Design the lid that covers the live 400 V studs in a motor's terminal box, keeps fingers off them and holds out dust and washing water to IP55. It lands on four metal stops, 7 mm across with M4 threads, at ±28 mm along the motor and ±45 mm across it from the box's centre; they earth the lid and leave 1.6 mm for a rubber gasket on the box's rim, which is 80 mm square with 3 mm walls and 7 mm corner radii. The studs end 2.6 mm below the plane of the stops' tops, the cores of the supply cable need room to bend above them, and 3,000 lids are needed a year.

A flat plate would lie 2.6 mm above live studs and leave the supply cores no room. The lid is therefore a shallow hood, 16 mm high and 13 mm deep inside, which puts its roof 15.6 mm above the studs.

It must carry earth current if a core comes loose, so it is metal. Die-cast aluminium gives hood and ears in one shot, and 3,000 a year can carry the die. Inside and outside both lean 3 degrees, so the lid leaves the die easily and its walls stay 3 mm thick.

All four screws stand on two sides. The other two sides have to press the gasket over 90 mm between screws, and the hood's upright walls stiffen them, which a thin plate would not. The ears are 5 mm thick and lie flat on the stops. Their 4.5 mm holes leave M4 screws some play, so they can be drilled in a jig.

The part in OpenSCAD (millimetres):

```openscad
// Terminal lid.

$fn = 96;

BOX = 80;
BOX_WALL = 3;
BOX_CORNER = 7;
LID_HIGH = 16;
LID_SCREW = [28, 45];
LID_EAR = 5;
LID_EAR_T = 5;

eps = 0.01;

function corners(u, v) = [[-u, -v], [u, -v], [u, v], [-u, v]];

// A rounded square, drawn up with draft; edge rounds its far rim.
// below carries the drafted walls on under z = 0.
module drafted(size, radius, height, taper, edge, below = 0) {
    steps = $fn / 4;
    rim_x = radius - (height - edge) * tan(taper) - edge / cos(taper);
    rim_z = height - edge;
    profile = concat(
        [[0, -below], [radius + below * tan(taper), -below]],
        [for (i = [0 : steps])
            let (a = taper + (90 - taper) * i / steps)
            [rim_x + edge * cos(a), rim_z + edge * sin(a)]],
        [[0, height]]
    );
    hull()
        for (p = corners(size / 2 - radius, size / 2 - radius))
            translate(p)
                rotate_extrude()
                    polygon(profile);
}

module lid_ears(length) {
    for (p = corners(LID_SCREW[0], LID_SCREW[1] - 3))
        translate(p)
            hull()
                for (y = [-3, 3])
                    translate([0, y, 0])
                        cylinder(h = length, r1 = LID_EAR, r2 = LID_EAR - length * tan(2));
}

module lid_casting() {
    difference() {
        union() {
            drafted(BOX, BOX_CORNER, LID_HIGH, taper = 3, edge = 4);
            lid_ears(LID_EAR_T);
        }
        drafted(BOX - 2 * BOX_WALL, BOX_CORNER - BOX_WALL, LID_HIGH - BOX_WALL,
                taper = 3, edge = 1.5, below = eps);
    }
}

difference() {
    lid_casting();
    for (p = corners(LID_SCREW[0], LID_SCREW[1]))
        translate([p[0], p[1], -eps])
            cylinder(h = LID_HIGH + 2 * eps, r = 2.25);
}
```
